In a robot's right arm, this front half of a fork connects the shoulder's roll drive to the upper arm and passes on up to 23 N m. From the roll axis in the joint plane with the rear half, x down the arm and z forward: the drive's 26 mm flange ends at z = 31, with three M4 threads and three 3 mm drive pins on a 13.5 mm circle; the bracket that holds the drive, a ring of 31.5 mm radius with a saddle toward the body, reaches z = 28. The saddle is 44 mm wide and ends 38 mm from the roll axis; on either side it has a horn, from z = 6 to 22, that reaches 36 mm from that axis and is there to stop the arm. The arm's tang, 40 mm across with flats at z = ±12, lies at x = 40 to 56, with two 4.5 mm holes along z at x = 48, y = ±13. The arm must swing 10° inward and 130° outward round that bracket, and stop soon after. Falls and knocks are usual, and 500 are needed a year.

The bracket's sweep decides the opening. The cheek's inner face is at z = 29, 1 mm clear of the bracket, and the room round the ring has a 33 mm radius. On the body side the opening runs down to x = 30, which frees the saddle when the arm swings inward; a pocket down to x = 38.5, as far as z = 23, lets the horn in. On the outer side it ends at x = 4, and this lip is the stop when the arm is raised: it meets the bracket's horn at 131.5°.

The cheek is 11 mm thick, but only its hub, 31 mm across, needs that for the flange's recess, pins and screws. Round the hub it is hollowed 7.5 mm deep from inside. A shallow recess outside takes a cap over the screw heads.

At the lower end a pocket fits the tang. The half stays 0.15 mm short of the joint plane, so two M4 cross screws squeeze the flats and not the two halves. The curved outside and the deep room are milled from solid 6061.

CAD program (build123d, mm):

```python
"""Right shoulder fork."""

import math
from bisect import bisect
from functools import cache
from itertools import accumulate
from types import SimpleNamespace as Sizes
from build123d import *

SIDES = {1: "left", -1: "right"}
PITCH = {2: 0.4, 2.5: 0.45, 3: 0.5, 4: 0.7, 5: 0.8, 6: 1}
CLEAR = {2: 2.4, 2.5: 2.9, 3: 3.4, 4: 4.5, 5: 5.5, 6: 6.6}
COUNTERBORE = {2.5: 5.2, 3: 6, 4: 8, 5: 9.2, 6: 11}
LEAD_IN = 0.5
BEARINGS = {"6700": (10, 15, 4), "6801": (12, 21, 5), "6802": (15, 24, 5), "6001": (12, 28, 8), "GE15C": (15, 26, 12)}
KNURL = Sizes(teeth=18, over=0.09, under=0.2, step=0.5, past=1.5, length=6)  # on the end of a sun's shank, from the diameter of its bore, which steps down this far past the rotor's bearing
LIP, FLANGE, PILOT = 2, 5, 2  # housing's lip over the bearing; flange's thickness; how deep a link takes the flange
BULKHEAD, BEARING_LIP, END_PLATE, BOARD_LAND, CAP_SKIN = 3, 0.8, 2.5, 2, 1.5
DRIVE_PIN_H = 3
ARM_BOARD = Sizes(d=45, t=1.2, screw_r=20, room=4.3, socket=(10, 4), socket_l=6, mouth=21.5, plug_l=15, cable=3.6, pins=(16.1, 3.9), hole=1.2, lead=0.8, lead_r=19.5, lead_pitch=2, amps=14,
                  magnet_d=22, probe=(19.5, 146), kind="Arm")


def drive_sizes(**given):
    """Adds the levels along the axis, from front to back. ring: pitch and outer diameter; suns: pitch diameter, width and planets of the output and the input stage."""
    s = Sizes(**given)
    s.ratio = round(math.prod(1 + s.ring[0] / sun for sun, width, planets in s.suns))
    s.face = s.nose_h + FLANGE - LIP - PILOT  # of the link on the flange
    s.lip = s.nose_h - LIP
    s.gear = s.lip - s.bearing[2]
    s.plate = s.gear - 2  # the output carrier's back
    s.thread = s.lip - s.plate - 0.5  # depth of the bolts' holes in it
    s.middle = s.plate - s.suns[0][1]  # the middle carrier's front
    s.planets = s.middle - 1  # the input stage's front
    s.wall = s.planets - s.suns[1][1] - 0.5
    s.split = s.wall - BULKHEAD / 2
    s.knurl = s.wall - BEARING_LIP - BEARINGS[s.rotor_bearing][2] - KNURL.past
    s.coil = s.wall - BULKHEAD - 1
    s.stack = s.coil - (s.motor.length - s.motor.stack) / 2
    s.end = s.coil - s.motor.length - 1
    s.mouth = s.end - 1
    s.cap_h = BOARD_LAND + s.board.t + s.board.room + CAP_SKIN
    s.back = s.end - END_PLATE - s.cap_h
    return s


SMALL = dict(kind="Arm", d=60, waist=60, nose_h=4, shank=6, stem=2, rotor_bearing="6700", board=ARM_BOARD, throat=48.4, coil_r=19.5, lead_hole=8.5, dome=None, cap_bore=46, spokes=0, windows=None, hollow=0, centre=(3, 8))
SMALL_CAP_SCREWS = dict(m=2.5, r=27.5, angles=(30, 150, 210, 330), sunk=3)
ARM = drive_sizes(
    name="Arm", **SMALL, nose_d=40, bearing=(20, 36, 8), flange_d=26, gear_d=48.4, ring=(33, 37), module=0.55, suns=((6.6, 4.5, 3), (6.6, 3, 3)),
    motor=Sizes(d=50, stack=8, length=16, gap_d=35, bore=26, rim=1.6, slots=18, poles=20, rated=0.25, peak=0.7, rpm=5000, grams=(83, 33)),
    mount=Sizes(m=3, r=25.75, angles=range(45, 360, 90), used=range(45, 360, 90), depth=5), bolts=Sizes(m=4, r=6.75, angles=(60, 180, 300)), pins=Sizes(d=3, angles=(0, 120, 240)),
    gear_screws=Sizes(m=2, r=21.4, angles=range(0, 360, 90), length=18), cap_screws=Sizes(**SMALL_CAP_SCREWS, length=35))
IDLER = Sizes(bearing="6801", shoulder_d=14.5, shoulder_h=4, play=0.03, way=22)  # stub on the idler cap; the outer ring floats in its cheek; way: the hole by which the elbow's cover passes the bearing
CLIP = Sizes(t=1.2, w=8, reach=8, thread=5, yaw=(44, 60), roll=(40, 30), shoulder=26.5, floor=54)  # nylon P-clips hold the cables on each link: from the screw to the cable's middle, and where they sit
SHOULDER_ROWS = [(-29, -29, 37, -45, 45, 4.5, 0), (3, -29, 38, -45, 45, 4.5, 0), (21, -30, 38, -44, 44, 4, 0), (40, -30, 35, -37, 37, 2.7, 0), (56, -30, 30, -30, 30, 2, 0)]
SHOULDER_ENDS = dict(start=(28, "z"))
CHEEK_IN = 29
CHEEK_OUT = 40
CAP_SUNK = 0.6
CHEEK_POCKET = Sizes(hubs={1: 15.5, -1: 13.5}, r=23.5, floor=36.5, tool=3.2, shoulder=(6, 6, 23.5), forearm=(21, 0, 16))
SEAT_T = 3
SHOULDER_CAP = Sizes(at=(0, 4), size=(40, 44), r=15)
SHOULDER_FORK = Sizes(room_r=33, lip_x=4, throat_x=30, pocket=(-22, 28.5, 23), groove=(53, 7.5, 27))  # pocket: its sides and depth; groove, between the screws: its end, half width and depth
TANG = Sizes(d=40, flats=12, length=16, screw_y=13, sunk=16, gap=0.3, play=0.02)  # the halves of a link stay this gap apart, so that their screws squeeze the flats


def section(x, y0, y1, z0, z1, n, mid, slope, side):
    """The outline across X at x: y0 to y1 wide at height mid, z0 to z1 high. n: 2 an ellipse, 3 full, 6 nearly square; (above, below) if they differ. Both halves lean in from mid by slope, the draft."""
    y, half, edges = (y0 + y1) / 2, (y1 - y0) / 2, []
    for high, power in zip((z1 - mid, z0 - mid), n if isinstance(n, tuple) else (n, n)):
        if abs(high) < 1e-6:
            edges.append(Edge.make_line((x, y1, mid), (x, y0, mid)))
            continue
        lean = min(slope * abs(high), 0.6 * half)
        turns = [k * math.pi / 400 for k in range(401)]
        rise = [abs(math.sin(t)) ** (2 / power) if 0 < k < 400 else 0 for k, t in enumerate(turns)]
        fine = [Vector(x, y + (half - lean * r) * math.copysign(abs(math.cos(t)) ** (2 / power), math.cos(t)), mid + high * r) for t, r in zip(turns, rise)]
        run = [0, *accumulate((b - a).length for a, b in zip(fine, fine[1:]))]
        spots = [(bisect(run, s := run[-1] * k / 12) - 1, s) for k in range(1, 12)]
        points = [fine[0], *(fine[i] + (fine[i + 1] - fine[i]) * ((s - run[i]) / (run[i + 1] - run[i])) for i, s in spots), fine[-1]]
        ways = [Vector(0, -lean, way * high).normalized() * (run[-1] / 12) for way in (1, -1)]
        edges.append(Edge.make_spline(points, ways, parameters=list(range(13)), scale=False))
    return Wire([edges[side < 0], Edge.make_line((x, y0, mid), (x, y1, mid))] if side else edges)


def rounded(s, depth, how):
    """Rows that close the end s over depth: a "dome", a barrel about "y" or "z" (which narrows at its tip, for draft), or "flat" with an edge of that radius."""
    x, y0, y1, z0, z1, n, mid = s
    y, out = (y0 + y1) / 2, []
    for f in (0.12, 0.2, 0.3, 0.4, 0.5, 0.6, 0.7, 0.8, 0.87, 0.93, 0.97, 0.99, 1):
        fy, fz = {"dome": (f, f), "y": (1, f), "z": (f, 1 - (1 - f) ** 4 * 1.3), "flat": (1, 1)}[how]
        edge = abs(depth) * (1 - f) * (how == "flat")
        out.append((x + depth * (1 - math.sqrt(1 - f * f)), y + (y0 - y) * fy + edge, y + (y1 - y) * fy - edge, mid + (z0 - mid) * fz + edge, mid + (z1 - mid) * fz - edge, n, mid))
    return out


def even(rows):
    """Rows at even steps, on curves that pass through the given ones and never overshoot them: a loft through uneven sections bulges."""
    flat = [(*r[:5], *(r[5] if isinstance(r[5], tuple) else (r[5], r[5])), r[6]) for r in rows]
    steps = [math.hypot(b[0] - a[0], max(abs(v - u) for u, v in zip(a[1:5], b[1:5]))) for a, b in zip(flat, flat[1:])]
    rates = [[(v - u) / h for u, v in zip(a, b)] for a, b, h in zip(flat, flat[1:], steps)]
    slopes = [rates[0], *([2 * p * q / (p + q) if p * q > 0 else 0 for p, q in zip(a, b)] for a, b in zip(rates, rates[1:])), rates[-1]]
    out, count = [], min(max(round(sum(steps) / 15), 20), 40)
    for i in range(count):
        s, k = i * sum(steps) / (count - 1), 0
        while k < len(steps) - 1 and s > steps[k]:
            s, k = s - steps[k], k + 1
        t, h = s / steps[k], steps[k]
        r = [(1 + 2 * t) * (1 - t) ** 2 * a + t * (1 - t) ** 2 * h * p + t * t * (3 - 2 * t) * b + t * t * (t - 1) * h * q for a, b, p, q in zip(flat[k], flat[k + 1], slopes[k], slopes[k + 1])]
        out.append((*r[:5], (r[5], r[6]), r[7]))
    return out


def laid(rows, wall, start, end, past):
    rows = [(*r[:5], r[5] if len(r) > 5 else 2.5, r[6] if len(r) > 6 else (r[3] + r[4]) / 2) for r in rows]
    if wall:
        slope = lambda k, i: (rows[min(k + 1, len(rows) - 1)][i] - rows[max(k - 1, 0)][i]) / (rows[min(k + 1, len(rows) - 1)][0] - rows[max(k - 1, 0)][0])
        rows = [(r[0], *(r[i] + wall * math.hypot(1, slope(k, i)) * (1 if i % 2 else -1) for i in range(1, 5)), *r[5:]) for k, r in enumerate(rows)]
    for way, how in ((1, start), (-1, end)):
        first, rest = (rows[0], rows[1:]) if way > 0 else (rows[-1], rows[-2::-1])
        first = (first[0] + way * (wall if how else -past * bool(wall)), *first[1:])
        rows = ((rounded(first, way * max(how[0] - wall, 1), how[1]) if how else [first]) + rest)[::way]
    return even(rows)


def body(rows, wall=0.0, start=None, end=None, side=0, past=1.0, draft=1.5, at=Plane.XY):
    """A smooth solid along X through rows (x, y0, y1, z0, z1, n, mid); n and mid may be left off; mid = z0 (a flat bottom) is for solid bodies with square or dome ends only.
    start, end: (depth, "dome", "y", "z" or "flat") closes that end inside the first or last x, round or with an edge radius, and the next row lies further in than depth; None cuts it square and leaves it open.
    With wall: the room inside, which runs past an open end. side: 1 or -1 gives only what lies above or below mid; a room then reaches 1 past it, so that a half shell is the one less the other. at: where X, Y and Z lie."""
    rows = [(*r[:6], r[6] - side * bool(wall)) for r in laid(rows, wall, start, end, past)]
    near = [(rows[max(k - 1, 0)], rows[min(k + 1, len(rows) - 1)]) for k in range(len(rows))]
    steep = [min(math.hypot(1, max(abs(b[1] - a[1]), abs(b[2] - a[2])) / (b[0] - a[0])), 4) for a, b in near]
    return Solid.make_loft([at * section(*r, math.tan(math.radians(draft)) * s, side) for r, s in zip(rows, steep)])


def cos(a):
    return math.cos(math.radians(a))


def sin(a):
    return math.sin(math.radians(a))


def polar(r, a):
    return r * cos(a), r * sin(a)


def ring(r, angles):
    return [polar(r, a) for a in angles]


def frame(origin, x, z):
    return Location(Plane(origin, x_dir=x, z_dir=z))


Y = Vector(0, 1, 0)
Z = Vector(0, 0, 1)
FLIP = Rot(X=180)
CHEEK_PAD = Pos(0, 0, CHEEK_IN)
ROOT_X = SHOULDER_ROWS[-1][0]


def outline(corners):
    """A face through corners (x, y), or (x, y, radius) where one is rounded."""
    points = [Vector(c[0], c[1]) for c in corners]
    ends, edges = [], []
    for before, at, after, corner in zip(points[-1:] + points[:-1], points, points[1:] + points[:1], corners):
        if len(corner) < 3:
            ends.append((at, at))
            continue
        a, b = (before - at).normalized(), (after - at).normalized()
        half = math.acos(a.dot(b)) / 2
        reach, middle = corner[2] / math.tan(half), (a + b).normalized() * (corner[2] / math.sin(half) - corner[2])
        ends.append((at + a * reach, at + b * reach))
        edges.append(Edge.make_three_point_arc(ends[-1][0], at + middle, ends[-1][1]))
    edges += [Edge.make_line(p[1], q[0]) for p, q in zip(ends, ends[1:] + ends[:1]) if (p[1] - q[0]).length > 1e-6]
    face = Face(Wire.combine(edges)[0])
    return face if face.normal_at().Z > 0 else -face


def disc(r, at=(0, 0)):
    return Pos(*at) * Face(Wire.make_circle(r))


def oblong(x0, x1, y0, y1, r=0):
    return outline([(x, y, r) if r else (x, y) for x, y in ((x0, y0), (x1, y0), (x1, y1), (x0, y1))])


def lever(r0, r1, length, angle=0):
    """Two circles and the tangents between them."""
    a = math.degrees(math.acos((r0 - r1) / length))
    p, q = polar(r0, a), (length + r1 * cos(a), r1 * sin(a))
    edges = [Edge.make_line(p, q), Edge.make_three_point_arc(q, (length + r1, 0), (q[0], -q[1])), Edge.make_line((q[0], -q[1]), (p[0], -p[1])), Edge.make_three_point_arc((p[0], -p[1]), (-r0, 0), p)]
    return Rot(Z=angle) * -Face(Wire(edges))


def slab(shape, z0, z1, at=Location()):
    """A sketch, extruded from one height to another."""
    return [at * Solid.extrude(Pos(0, 0, z0) * face, (0, 0, z1 - z0)) for face in shape.faces()]


def pocket(shape, z0, z1, at=Location()):
    add(slab(shape, z0, z1, at), mode=Mode.SUBTRACT)


EVERYWHERE = oblong(-700, 700, -700, 700)


def chamfered(profile):
    """A turned profile of corners (r, z), or (r, z, chamfer), as plain points."""
    points = []
    for before, at, after in zip(profile[-1:] + profile[:-1], profile, profile[1:] + profile[:1]):
        for other in (before, after) if len(at) > 2 else ():
            share = at[2] / math.dist(at[:2], other[:2])
            points.append((at[0] + (other[0] - at[0]) * share, at[1] + (other[1] - at[1]) * share))
        if len(at) == 2:
            points.append(at)
    return points


def turned(profile):
    return Solid.revolve(Plane.XZ * outline(chamfered(profile)), 360, Axis.Z)


def tube(bore, d, z0, z1, chamfer=0):
    ends = [(d / 2, z, chamfer) if chamfer else (d / 2, z) for z in (z0, z1)]
    return turned([(bore / 2, z0), *ends, (bore / 2, z1)])


def plain(d, depth):
    return tube(0, d, -depth, 0)


def seat(d, depth, relief=None, lead=LEAD_IN):
    """A bore with a lead-in; relief (diameter, depth) clears a bearing's inner ring."""
    floor = [(relief[0] / 2, -depth), (relief[0] / 2, -depth - relief[1]), (0, -depth - relief[1])] if relief else [(0, -depth)]
    return turned([(0, 0), (d / 2 + lead, 0), (d / 2, -lead), (d / 2, -depth), *floor])


def tapped(m, depth):
    """A blind thread, drilled three pitches deeper."""
    core, end = (m - PITCH[m]) / 2, -depth - 3 * PITCH[m]
    return turned([(0, 0), (m / 2, 0), (m / 2, -depth), (core, -depth), (core, end), (0, end)])


def counterbored(m, grip, above):
    """The head bears at z = 0."""
    return turned([(0, above), (COUNTERBORE[m] / 2, above), (COUNTERBORE[m] / 2, 0), (CLEAR[m] / 2, 0), (CLEAR[m] / 2, -grip), (0, -grip)])


def spots(points, z, way=1, at=Location()):
    """Places for holes and screws that enter at height z, from above (1) or from below (-1)."""
    return [at * Pos(x, y, z) * (Location() if way > 0 else FLIP) for x, y in points]


def cut(hole, places):
    add([place * hole for place in places], mode=Mode.SUBTRACT)


def flange_screws(s, at, grip, angles=None):
    return spots(ring(s.bolts.r, angles or s.bolts.angles), PILOT + grip, at=at)


def flange_holes(s, at, grip, above=0, angles=None):
    """A link's pilot, drive pin holes and screw holes for a drive's flange."""
    cut(seat(s.flange_d, PILOT), [at * FLIP])
    cut(seat(s.pins.d + 0.02, DRIVE_PIN_H + 1, lead=0.3), spots(ring(s.bolts.r, s.pins.angles), PILOT, -1, at))
    cut(counterbored(s.bolts.m, grip, above) if above else plain(CLEAR[s.bolts.m], grip), flange_screws(s, at, grip, angles))


def tang_screws(x, z):
    return spots([(x, k * TANG.screw_y) for k in SIDES], z, -1)


def tang_pocket(x0, x1):
    """A half lies on the tang's flat, and not on the other half."""
    pocket(oblong(x0, x1, -TANG.d / 2 - TANG.play, TANG.d / 2 + TANG.play, 3.2), -TANG.flats, TANG.flats)
    pocket(EVERYWHERE, -TANG.gap / 2, TANG.gap / 2)


def tang_holes(x, way):
    if way > 0:
        cut(tapped(4, 8), tang_screws(x, TANG.flats))
    else:
        cut(counterbored(4, TANG.sunk - TANG.flats, 30), tang_screws(x, -TANG.sunk))


def cheek(way, reach):
    """The drive's flange carries the cheek above z = 0, its idler stub the one below. Its pocket reaches to a second circle (x, y, radius)."""
    p, (x, y, r) = CHEEK_POCKET, reach
    pocket(lever(p.r, r, math.hypot(x, y), math.degrees(math.atan2(y, x))) - disc(p.hubs[way]), way * CHEEK_IN, way * p.floor)
    if way > 0:
        flange_holes(ARM, CHEEK_PAD, SEAT_T, 10)
    else:
        d, outer, width = BEARINGS[IDLER.bearing]
        cut(seat(outer + IDLER.play, width + 0.5, (outer - 4, 0.8)), spots([(0, 0)], -CHEEK_IN))


def shoulder_cap_outline(play=0):
    (x, y), (w, h) = SHOULDER_CAP.at, SHOULDER_CAP.size
    return oblong(x - w / 2 - play, x + w / 2 + play, y - h / 2 - play, y + h / 2 + play, SHOULDER_CAP.r + play)


def shoulder_clip(k):
    return frame((CLIP.shoulder, 0, -CHEEK_OUT), -k * Y, -Z)


@cache
def shoulder_fork(way):
    f = SHOULDER_FORK
    with BuildPart() as part:
        add(body(SHOULDER_ROWS, side=way, draft=0, **SHOULDER_ENDS))
        pocket(EVERYWHERE, way * CHEEK_OUT, way * 60)
        pocket(disc(f.room_r) + outline([(-60, -60), (f.throat_x, -60), (f.throat_x, 0), (f.lip_x, 0), (f.lip_x, 60), (-60, 60)]), -CHEEK_IN, CHEEK_IN)
        pocket(oblong(10, ROOT_X - TANG.length - 1.5, *f.pocket[:2], 5.5), -f.pocket[2], f.pocket[2])
        pocket(oblong(10, f.groove[0], -f.groove[1], f.groove[1], 5.5), -f.groove[2], f.groove[2])
        tang_pocket(10, ROOT_X + 10)
        tang_holes(ROOT_X - TANG.length / 2, way)
        cheek(way, CHEEK_POCKET.shoulder)
        pocket(shoulder_cap_outline(0.2), way * (CHEEK_OUT - CAP_SUNK), way * 60)
        if way < 0:
            cut(tapped(3, CLIP.thread), [shoulder_clip(1)])
    return part.part


result = mirror(shoulder_fork(1), Plane.XZ)
```
